Each gripper jaw runs on rows of 1.5 mm crossed rollers, and both its ends need a closure that keeps the rollers in and dirt out. One shape should serve all four ends, so 16,000 a year.

Datum: the M2.5 thread in the jaw's end face; x toward the housing wall, y along the jaw's height, z outward.

- **Jaw end:** x −4.0 to 5.3, y ±7.4 at least. Two holes, 1.6 mm wide and 1.8 mm deep, at y ±5.
- **Other jaw:** starts at x −4.4 and slides past.
- **Housing:** wall at x 5.7, ceiling 7.7 mm from the datum, with a radius of 0.76 mm in the corner between them. The wall has 90° V-tracks at y ±4.25, with their roots at x 6.56. The wall's roller cages are 0.2 mm strips centred at x 5.5.
- **Rollers between the jaws:** centred at x −4.2.

In normal running the rollers don't reach the closure; it only stops rows that creep. It may stand out 3 mm, without its screw. Dry, dusty, up to 60 °C.

The load is slight and the number high, so this is a moulding in PA6-GF30.

The plate is 0.8 mm thick and covers x −4.0 to 5.5, which leaves 0.2 mm to the wall and 0.4 mm to the other jaw. Two small ears reach 0.55 mm further, into the V-tracks, and stop the wall's cages there. The plate's inner edge overlaps the rollers between the jaws and stops those.

A pad across the middle doubles the thickness to 1.6 mm under the head of the single M2.5 screw. One screw alone would let the plate turn and its ears rub, so two 1.5 mm pips enter the jaw's holes. They are 1 mm long and leave 0.8 mm at the bottom, where the stub of the moulding gate can stay on one pip's tip without trimming.

The plate is the same above and below its screw, so it fits either end of either jaw.

The part in CadQuery (millimetres):

```python
"""End plate. Lies on z = 0 with its screw at the origin; the ears, at +x, reach into the wall's tracks and stop the cages."""

import cadquery as cq

SCREW_HOLE = 2.7
CHANNEL_W = 19.8
WALL_ROOT = 0.76
TRACK_SPAN = 8.5
END_SCREW_Y = 4.2
PLATE_T, PLATE_H, PLATE_GAP, PAD_T, PAD_H = 0.8, 14.8, 0.2, 0.8, 4.6
EAR_W, EAR_TIP, EAR_H = 1.4, 0.3, 0.55
EJECTOR_D, EJECTOR_SPAN, EJECTOR_DEPTH = 2.5, 10.4, 0.05
PIP_D = 1.5
PIP_L = 1
PIP_SPAN = 10

inner, outer = PLATE_GAP - END_SCREW_Y, CHANNEL_W / 2 - PLATE_GAP - END_SCREW_Y

plate = (
    cq.Workplane("XY", origin=(inner, 0, 0))
    .box(outer - inner, PLATE_H, PLATE_T, centered=(False, True, False))
    .edges("|Z and >X")
    .fillet(WALL_ROOT)
)
ear = (
    cq.Workplane("XY", origin=(outer, 0, 0))
    .polyline([(0, -EAR_W / 2), (EAR_H, -EAR_TIP / 2), (EAR_H, EAR_TIP / 2), (0, EAR_W / 2)])
    .close()
    .extrude(PLATE_T)
)
pad = cq.Workplane("XY", origin=(inner, 0, 0)).box(
    outer - inner, PAD_H, PLATE_T + PAD_T, centered=(False, True, False)
)

result = (
    plate.union(ear.translate((0, -TRACK_SPAN / 2, 0)))
    .union(ear.translate((0, TRACK_SPAN / 2, 0)))
    .union(pad)
    .faces(">Z")
    .workplane(origin=(0, 0, 0))
    .hole(SCREW_HOLE)
    .copyWorkplane(cq.Workplane("XY", origin=(0, 0, PLATE_T)))
    .rarray(1, EJECTOR_SPAN, 1, 2)
    .circle(EJECTOR_D / 2)
    .cutBlind(-EJECTOR_DEPTH)
    .copyWorkplane(cq.Workplane("XY"))
    .rarray(1, PIP_SPAN, 1, 2)
    .circle(PIP_D / 2)
    .extrude(-PIP_L)
)
```
